- Carries up to 1.25 A from a clamped wire to a circuit board, in a two-pole screw terminal.
- Datum: the clamping screw's axis, at the bar's mid-thickness; y toward the wire entry, x toward the board.
- Terminal body: the bar enters from −y through a slot 2.42 mm wide and 0.85 mm high. The slot is interrupted by a pocket from y −2.4 to 2.4 and ends at y 4.0. A branch toward the board spans y −5.2 to −3.2; its edge at −3.2 can serve as a stop.
- Board: 1 mm thick, near face at x 2.7, with a 1.5 mm solder hole at y −4.2.
- A steel cage with a 2.8 mm wide window slides round the bar in the pocket. The screw's tip and the wire squeeze the bar with 1,070 N.
- The other pole's bar crosses toward the board from y −8.2 inward; keep 3 mm from that crossing.
- Vibration in transport; 40 °C.
- 200,000 a year.

The board stands beside the terminal, so the current has to leave sideways. A flat L does that without a bend: a tongue under the screw, a 2 mm wide tail and a solder pin. It is stamped from 0.8 mm brass and tinned for soldering.

The tongue is 2.5 mm wide. That is 0.08 mm more than the slot, so the body grips its edges, and it leaves 0.15 mm a side in the cage, but only 0.05 mm at the barbs. The tip's corners are cut back 0.4 mm, to find the second half of the slot across the pocket. The tail then bottoms on the stop. Two 0.1 mm barbs end up just inside the pocket, where their shoulders resist pulling out.

The pin is 1.0 × 0.8 mm and carries 1.25 / 0.8 = 1.6 A/mm². Its 1.28 mm diagonal passes the 1.5 mm hole, and 1.2 mm projects for the solder. The tail's inner edge at y −5.2 keeps 3 mm from the other pole's crossing.

CAD program (build123d, mm):

```python
"""Short contact bar. Here x = 0 lies midway between the two poles' screws: this bar's screw is at x = -2.5, and the board lies toward -x."""

from build123d import *

POLE_PITCH = 5
BAR_T = 0.8
BAR_W = 2.5
BAR_TIP = 3.8
TAIL_W = 2
BAR_PIN = 1
BAR_BARB, BAR_RAMP, BAR_POINT = 0.1, 1, 0.4
TAIL_Y = [-4.2, -4.2 - POLE_PITCH]
CAGE_L = 4.5
BLOCK_W = 10.4
LEAD_L = 2.2


def bar_outline(pole):
    """Pointed and barbed tongue under the screw, tail to the board, solder pin; pole 0 is next to the board."""
    x, y, half, tail, pin = (pole - 0.5) * POLE_PITCH, TAIL_Y[pole], BAR_W / 2, TAIL_W / 2, BAR_PIN / 2
    board, tip = -BLOCK_W / 2, -BLOCK_W / 2 - LEAD_L
    edge = [(half - BAR_POINT, BAR_TIP), (half, BAR_TIP - BAR_POINT), (half, BAR_RAMP - CAGE_L / 2), (half + BAR_BARB, -CAGE_L / 2), (half, -CAGE_L / 2)]
    return [*[(x - a, b) for a, b in edge], (x - half, y + tail), (board, y + tail), (board, y + pin), (tip, y + pin), (tip, y - pin), (board, y - pin),
            (board, y - tail), (x - half + TAIL_W, y - tail), (x + half, TAIL_Y[0]), *[(x + a, b) for a, b in reversed(edge)]]


pole = 0

with BuildPart() as bar:
    with BuildSketch():
        Polygon(*bar_outline(pole), align=None)
    extrude(amount=BAR_T / 2, both=True)

result = bar.part
```
